- Closed rear half of a round, vented oil tank that lies on its side in a hydraulic power unit.
- Datum: tank axis, 95 above the floor; z runs toward the closed end.
- Front cup: inside diameter 175, its edge at z = 114. The two are welded oil-tight all round, and must find their place without a gauge.
- Drain boss, welded on: spigot 19.8 across, centred at z = 170. With its plug it stands about 20 mm out from the shell and must clear the floor.
- Inside, a strainer reaches back to z = 154.
- Capacity behind the seam: about 2.2 litres.
- The unit's space ends at z = 264.
- Load: the oil's weight only. Mineral oil inside, workshop dust outside.
- 2,000 a year.

With only the oil's weight to carry, 1.5 mm DC01 sheet is enough. The cup is spun, as a mandrel costs less than drawing dies at this volume.

The shell is 175 inside like its neighbour. For 2.2 litres it needs 2,200,000 / 24,050 = 92 mm behind the seam, so the end wall's inner face lies at z = 206.5. That clears the strainer by 52 mm and stays well inside the space.

The open end is a lip 174.6 across that enters the front cup by 8 mm with 0.2 of play all round, which centres the two for welding. Next to it the wall swells into a bead, whose flank keeps the lip from sliding in too far. Bead and shell are wider than the lip, so the mandrel is split to come out.

The shell's underside is only 95 − 89 = 6 mm off the floor, too little for a 20 mm boss and plug. The 20 mm drain hole therefore sits 45° up the side.

The part in CadQuery (millimetres):

```python
"""Tank rear cup."""

import cadquery as cq

TANK_D = 178
TANK_T = 1.5
TANK_L = 208
TANK_R = TANK_D / 2 - TANK_T
SEAM_Z = 114
LIP_L = 8
LIP_PLAY = 0.2
BEAD_Z, BEAD_H, BEAD_W = 124, 3.5, 6
BOSS_Z = 170
BOSS_ANGLE = 45
BOSS_HOLE = 20


def rear_cup_inside():
    """The inside, from the closed end over the bead to the lip that enters the front cup."""
    end, lip = TANK_L - TANK_T, TANK_R - TANK_T - LIP_PLAY
    return (
        cq.Workplane("XZ")
        .polyline(
            [
                (0, end),
                (TANK_R, end),
                (TANK_R, BEAD_Z + BEAD_W),
                (TANK_R + BEAD_H, BEAD_Z),
                (lip, BEAD_Z - 1.4 * BEAD_W),
                (lip, SEAM_Z - LIP_L),
                (0, SEAM_Z - LIP_L),
            ]
        )
        .close()
        .revolve(360, (0, 0, 0), (0, 1, 0))
        .edges("%CIRCLE and (not <Z)")
        .fillet(5)
    )


def cup(inside):
    return inside.faces("<Z").shell(TANK_T)


drain = (
    cq.Workplane("XZ", origin=(0, -TANK_D / 2, BOSS_Z))
    .circle(BOSS_HOLE / 2)
    .extrude(5, both=True)
    .rotate((0, 0, 0), (0, 0, 1), BOSS_ANGLE)
)

result = cup(rear_cup_inside()).cut(drain)
```
